This control surface closes a gap 362 mm long in a drone's right wing and swings 25° each way on a fixed 2.5 mm steel wire, with a brass sleeve, 4 mm outside and 5 long, near each end. Measured from the wire, the wing's trailing edge lies 70 mm behind at the inner end and 40 mm at the outer, and is 1.2 mm thick; at the wire the wing is 17.7 mm deep inboard and 11.2 mm outboard. A pushrod's ball joint with an M2 screw acts 24 mm above the wire, against a face 45 mm from the gap's inner end, and has to hold 0.32 N m; surfaces reach 60 °C in the sun after assembly at 20 °C, and 120 are needed a year.

A light, tapering hollow body with a lever on top would need several pieces in sheet. Printed from PA12 powder it is one.

The nose is round about the wire and as deep as the wing, so the gap stays the same as it swings. The flanks are 1 mm thick. Cross walls divide the inside into four bays against twist, and the thin last 28% of the chord is solid. A 4.5 mm hole runs through all the walls to let the powder out.

The horn is 3 mm thick and part of the body. At 24 mm, 0.32 N m is only 13 N on it.

The body is 358 mm long, 2 mm short of the gap at each end. The sleeves reach 4 mm in and stand out by 1 mm to take side thrust, which leaves 2 mm of float in all. Both end walls are 6 mm thick, which leaves a 2 mm floor behind each seat. In walls of 3 mm the 4 mm deep seats would break through into the hollow, and nothing but glue would keep a sleeve from being pushed in. Warming by 40 K lengthens the nylon by about 1.4 mm, so it doesn't jam.

CAD program (build123d, mm):

```python
"""Right elevon.

The origin lies on the wire at the body's inner end, 2 mm outboard of the gap's inner end; x points aft, y up and z outboard along the wire.
The wing's lines, from which its sections are taken, have x along the span, y aft and z up.
"""

import functools
import math
from build123d import *

HALF_SPAN = 1500
PANEL_ROOT = 243
ROOT_LE, ROOT_TE = 333, 768
LE_SWEEP, TE_SWEEP = 24.6, 15.3
WING_Z, DROOP, DROOP_STRAIGHT = 26, 100, 0.35  # quarter chord at the root; fall to the tip, and the share of it that is plain anhedral
INCIDENCE, WASHOUT = 5.5, 3.5
THICKNESS, CAMBER, REFLEX_FROM = 0.11, 0.12, 0.8  # reflexed section
SKIN = 0.6
SKIN_SEAM = 0.05
HINGE_X, HINGE_SWEEP, ELEVON_CHORD, ELEVON_L = 1062, 20, 72, 358
ELEVON_GAP = 2
ELEVON_WALL = 1
WIRE_HOLE = 2.8
ELEVON_BUSH_D, ELEVON_BUSH_L, ELEVON_FLOAT = 4, 5, 1
HORN_R, HORN_Z, HORN_T = 24, 43, 3
CLEAR = {2: 2.2, 3: 3.4, 4: 4.5, 5: 5.5, 6: 6.4, 8: 8.1}
UP = (0, 0, 1)
DOWN = (0, 0, -1)
AFT = (0, 1, 0)
RIGHT = (1, 0, 0)
UPPER, LOWER = 1, -1
STANDING = (Align.CENTER, Align.CENTER, Align.MIN)
HANGING = (Align.CENTER, Align.CENTER, Align.MAX)


def tan(degrees):
    return math.tan(math.radians(degrees))


def polar(radius, degrees):
    return radius * math.cos(math.radians(degrees)), radius * math.sin(math.radians(degrees))


def steps(start, end, count):
    return [start + (end - start) * k / count for k in range(count + 1)]


def facing(way, x=0, y=0, z=0):
    """A frame whose z points that way; its x stays to the right, or points aft if z lies along the span."""
    return Plane((x, y, z), x_dir=AFT if abs(way[0]) == 1 else RIGHT, z_dir=way)


def boss(frames, diameter, height, mode=Mode.ADD):
    with Locations(*frames):
        Cylinder(diameter / 2, height, align=STANDING, mode=mode)


def bore(frames, diameter, depth):
    with Locations(*frames):
        Cylinder(diameter / 2, depth, align=HANGING, mode=Mode.SUBTRACT)


def leading_edge(x):
    return ROOT_LE + (x - PANEL_ROOT) * tan(LE_SWEEP)


def trailing_edge(x):
    return ROOT_TE + (x - PANEL_ROOT) * tan(TE_SWEEP)


def core_z(x, y, face):
    """Height of the inside of the upper or lower skin; face 0 is the camber line."""
    chord = trailing_edge(x) - leading_edge(x)
    s = min(max((y - leading_edge(x)) / chord, 0), 1)
    out = (x - PANEL_ROOT) / (HALF_SPAN - PANEL_ROOT)
    fall = DROOP * out * (DROOP_STRAIGHT + (1 - DROOP_STRAIGHT) * out)
    half = 5 * THICKNESS * (0.2969 * math.sqrt(s) - 0.126 * s - 0.3516 * s**2 + 0.2843 * s**3 - 0.1036 * s**4)  # NACA four-digit thickness
    camber = CAMBER * s * (1 - s) * (REFLEX_FROM - s)
    return WING_Z - fall + chord * (camber + face * half - (s - 0.25) * tan(INCIDENCE - WASHOUT * out)) + face * SKIN_SEAM


def level(frame, along, across, face):
    """Where a skin crosses the y axis of an upright frame, at its x = along and z = across."""
    height = 0
    for _ in range(5):
        point = frame.origin + frame.x_dir * along + frame.y_dir * height + frame.z_dir * across
        height += (core_z(point.X, point.Y, face) - point.Z) / frame.y_dir.Z
    return height


def crossing(frame, line, across=0):
    """How far along a frame's x axis it crosses another upright frame's XY plane."""
    return (line.origin - frame.origin - frame.z_dir * across).dot(line.z_dir) / frame.x_dir.dot(line.z_dir)


def web_frame(x, y, sweep, thickness):
    """Upright along a swept line, with the plate centred on it."""
    return Plane((x, y, 0), x_dir=(*polar(1, sweep), 0), z_dir=(*polar(1, sweep - 90), 0)).offset(-thickness / 2)


def hinge_frame():
    inner = Vector(HINGE_X, trailing_edge(HINGE_X) - ELEVON_CHORD)
    outer = inner + Vector(polar(ELEVON_L, HINGE_SWEEP))
    behind = inner + Vector(polar(ELEVON_CHORD / 2, HINGE_SWEEP + 90))
    inner, outer, behind = (Vector(p.X, p.Y, core_z(p.X, p.Y, 0)) for p in (inner, outer, behind))
    along = (outer - inner).normalized()
    return Plane(inner, x_dir=behind - inner - along * (behind - inner).dot(along), z_dir=along)


HINGE = hinge_frame()
TRAILING = web_frame(PANEL_ROOT, ROOT_TE, TE_SWEEP, 0)


def elevon_section(z, wall=0):
    """A round nose about the hinge and two flanks that run to the trailing edge."""
    frame = HINGE.offset(z)
    chord = crossing(frame, TRAILING)
    radius = (level(frame, 0, 0, UPPER) - level(frame, 0, 0, LOWER)) / 2 + SKIN
    rise = level(frame, chord, 0, 0)
    reach = 0.72 if wall else 1
    half = radius + (SKIN - radius) * reach - wall
    nose = [Vector(*polar(radius - wall, angle), z) for angle in (84, 180, 276)]
    upper, lower = (Vector(chord * reach, rise * reach + face * half, z) for face in (UPPER, LOWER))
    return Wire([Edge.make_three_point_arc(*nose), Edge.make_line(nose[2], lower), Edge.make_line(lower, upper), Edge.make_line(upper, nose[0])])


@functools.cache
def make_right_elevon():
    walls = steps(3, ELEVON_L - 3, 4)  # middles of the walls, all 6 thick: the end ones keep a floor behind the sleeves' seats
    with BuildPart() as elevon:
        add(Solid.make_loft([elevon_section(z) for z in steps(0, ELEVON_L, 2)]))
        for inboard, outboard in zip(walls, walls[1:]):  # bays between cross walls
            add(Solid.make_loft([elevon_section(z, ELEVON_WALL) for z in steps(inboard + 3, outboard - 3, 2)]), mode=Mode.SUBTRACT)
        with BuildSketch(Plane.XY.offset(HORN_Z)):  # horn
            Polygon((-3.5, HORN_R), (1, 4), (26, 4), (3.2, HORN_R + 1.4), align=None)
            with Locations((0, HORN_R)):
                Circle(3.5)
                Circle(CLEAR[2] / 2, mode=Mode.SUBTRACT)
        extrude(amount=HORN_T)
        boss([Plane.XY], WIRE_HOLE, ELEVON_L, Mode.SUBTRACT)
        bore([facing(DOWN), facing(UP, z=ELEVON_L)], ELEVON_BUSH_D + 0.2, ELEVON_BUSH_L - ELEVON_GAP + ELEVON_FLOAT)
        boss([facing(UP, 8)], 4.5, ELEVON_L, Mode.SUBTRACT)  # lets the powder out
    return elevon.part


result = make_right_elevon()
```
